Behind a competition robot's left electronics bay sits a cover that keeps other robots off the hub and the servo power module. Measure y from the robot's centreline, z from the deck's top, and x forward from the deck's rear edge.
- It covers the module (y 161.6 to 177.6) and the hub's base (y 184 to 197.5), up to the hub's top at z = 111.
- The upright hub holder ends at x = 5. It is 6.4 mm thick, centred on y = 180.8, and takes 2.9 mm tapping screws at z = 35 and 85.
- The deck, 3 mm thick, has a notch at y = 152.4, 12.2 mm wide and 5.2 mm deep from the edge.
- The cover may stand up to 3 mm behind the deck's edge.
- Knocks from other robots, indoors; two a year.

Both screws lie on one upright line, so on their own they would let the free inner edge swing. The deck's notch solves that for a blow from behind: an 11.8 mm wide tab, reaching down the full 3 mm of the deck, stops the foot 28 mm inboard of the screws. The notch is open to the rear, so against a pull that way only the screws hold the wall.

The wall is a flat PETG plate 5 mm thick, which fills the space between the holder and the deck's edge and adds nothing to the robot's length. It runs from y = 127 to 204.5 and stands 120 mm high, 9 mm above the hub. Counterbores of 6.2 x 2.4 mm sink the 2.4 mm high screw heads flush and leave 2.6 mm of plastic under them. The corners are rounded.

Printing it flat with the counterbores up needs no support, and a blow from behind bends it along its layers.

The part in build123d (millimetres):

```python
"""Left rear wall."""

from math import asin, atan2, cos, degrees, hypot, pi, radians, sin
from build123d import *

FRONT = (1, 0, 0)


def polar(centre, radius, angle):
    return centre[0] + radius * cos(radians(angle)), centre[1] + radius * sin(radians(angle))


def bearing_of(a, b):
    return degrees(atan2(b[1] - a[1], b[0] - a[0]))


GRID = 12.7
CLEAR = {3: 3.4, 4: 4.5, 5: 5.5}  # ISO 273, medium
SINK = 2.4
DECK_T = 3
DECK_Z = 110  # top of the deck
INNER_ROW = 10 * GRID
REAR_WALL_T, REAR_WALL_Y, REAR_WALL_H, REAR_WALL_SCREWS = 5, (INNER_ROW, 204.5), 120, (35, 85)
REAR_TAB_Y, REAR_TAB_W = 12 * GRID, 11.8  # the rear wall's foot in a notch of the deck
HOLDER_Y = (177.6, 184)
BASE = (Align.CENTER, Align.CENTER, Align.MIN)
CUT = Mode.SUBTRACT


def wrap(*circles):
    """The face inside a string laid anticlockwise round circles (x, y, r); it leaves those with r < 0 outside."""
    runs = []
    for (x0, y0, r0), (x1, y1, r1) in zip(circles, circles[1:] + circles[:1]):
        heading = atan2(y1 - y0, x1 - x0) + asin((r0 - r1) / hypot(x1 - x0, y1 - y0))
        runs.append((heading, (x0 + r0 * sin(heading), y0 - r0 * cos(heading)), (x1 + r1 * sin(heading), y1 - r1 * cos(heading))))
    edges = []
    for (x, y, r), (come, _, start), (go, end, far) in zip(circles, runs[-1:] + runs[:-1], runs):
        if r:
            middle = come + ((go - come) % (2 * pi) if r > 0 else -((come - go) % (2 * pi))) / 2
            edges.append(Edge.make_three_point_arc(start, (x + r * sin(middle), y - r * cos(middle)), end))
        edges.append(Edge.make_line(end, far))
    return Face(Wire(edges))


def rounded(*corners):
    """The face of an anticlockwise polygon of corners (x, y) or (x, y, radius)."""
    circles = []
    for before, (x, y, *radius), after in zip(corners[-1:] + corners[:-1], corners, corners[1:] + corners[:1]):
        come, go = bearing_of(before, (x, y)), bearing_of((x, y), after)
        turn = (go - come + 180) % 360 - 180
        r = sum(radius) * (1 if turn > 0 else -1)
        circles.append((*polar((x, y), r / cos(radians(turn / 2)), come + turn / 2 + 90), r))
    return wrap(*circles)


def bosses(points, way, d, length, mode=Mode.ADD):
    with Locations(*[Plane(point, z_dir=way) for point in points]):
        Cylinder(d / 2, length, align=BASE, mode=mode)


def holes(points, way, d, depth):
    bosses(points, way, d, depth, CUT)


side = 1

(inner, outer), top = REAR_WALL_Y, DECK_Z + REAR_WALL_H
with BuildPart() as wall:
    with BuildSketch(Plane.YZ):
        add(rounded((inner, DECK_Z, 7), (outer, DECK_Z, 5.5), (outer, top, 5.5), (inner, top, 7)))
        with Locations((REAR_TAB_Y, DECK_Z)):
            Rectangle(REAR_TAB_W, 2 * DECK_T)
    extrude(amount=REAR_WALL_T)
    screws = [(0, sum(HOLDER_Y) / 2, DECK_Z + z) for z in REAR_WALL_SCREWS]
    holes(screws, FRONT, CLEAR[3], REAR_WALL_T)
    holes(screws, FRONT, 6.2, SINK)
    if side < 0:
        mirror(about=Plane.XZ, mode=Mode.REPLACE)

result = wall.part
```
